The two blades of each drone propeller swing on upright shoulder screws that stand in a yoke. Spin pulls the blades apart and would bend the screws outward, so their upper ends have to be tied together.

Take the rotor's axis as datum. The screws' shoulders are 8 mm across, 32 mm to either side of it. Each blade pulls with up to 2.2 kN, midway between yoke and tie, so reckon half of it for the tie. Between the washer on top of the blade, 26 mm across, and the screw's head there are 5.4 mm. The tie shares that height with a stack of disc springs, 16 mm across, 2.7 mm high when free and 1.2 mm when flat, which has to stay partly compressed. The yoke's seats are 8.03 mm, placed within 0.05 mm. It spins at up to 4,200 rpm, in the wet. 1,600 a year.

Pure tension between two points calls for a flat strap. I cut its outline and window by laser from 6061-T6 sheet, but not the holes: a laser isn't accurate enough for them, and a reamer would only follow a misplaced hole. Both are bored undersize on a CNC mill and reamed, in one clamping. They are 8.03 mm and within 0.05 mm of place, like the yoke's: with looser holes the screws would bend before the strap took its share.

The height decides the thickness. The springs must sit between 1.2 and 2.7 mm, so the strap may be 2.7 to 4.2 mm thick. At 3.42 mm it leaves them 1.98 mm, near the middle.

It is 28 mm wide with round ends, so it covers the washers. A 38 × 10 mm window in the middle saves weight, and two 9 mm strips remain beside it. There, 1,100 N over 18 × 3.42 mm gives 18 MPa. The holes bear 1,100 / (8.03 × 3.42) = 40 MPa. Both are low for 6061-T6.

The part in FreeCAD (millimetres):

```python
"""Pivot strap."""

import FreeCAD as App
import Part
from FreeCAD import Vector

PIVOT_R = 32
YOKE_GAP = 38
PIVOT_D = 8
PIVOT_EYE = PIVOT_D + 0.03
PROP_STRAP_W, PROP_STRAP_T = 28, 3.42
PIVOTS = [(PIVOT_R, 0), (-PIVOT_R, 0)]


def slot(centers, width, height):
    """Solid slot along x, centred on the origin, standing on z = 0."""
    x, r = centers / 2, width / 2
    wire = Part.Wire([
        Part.LineSegment(Vector(-x, -r, 0), Vector(x, -r, 0)).toShape(),
        Part.Arc(Vector(x, -r, 0), Vector(x + r, 0, 0), Vector(x, r, 0)).toShape(),
        Part.LineSegment(Vector(x, r, 0), Vector(-x, r, 0)).toShape(),
        Part.Arc(Vector(-x, r, 0), Vector(-x - r, 0, 0), Vector(-x, -r, 0)).toShape(),
    ])
    return Part.Face(wire).extrude(Vector(0, 0, height))


strap = slot(2 * PIVOT_R, PROP_STRAP_W, PROP_STRAP_T)
strap = strap.cut(slot(YOKE_GAP - 10, 10, PROP_STRAP_T))
for x, y in PIVOTS:
    strap = strap.cut(Part.makeCylinder(PIVOT_EYE / 2, PROP_STRAP_T + 2, Vector(x, y, -1)))

result = strap
Part.show(result)
```
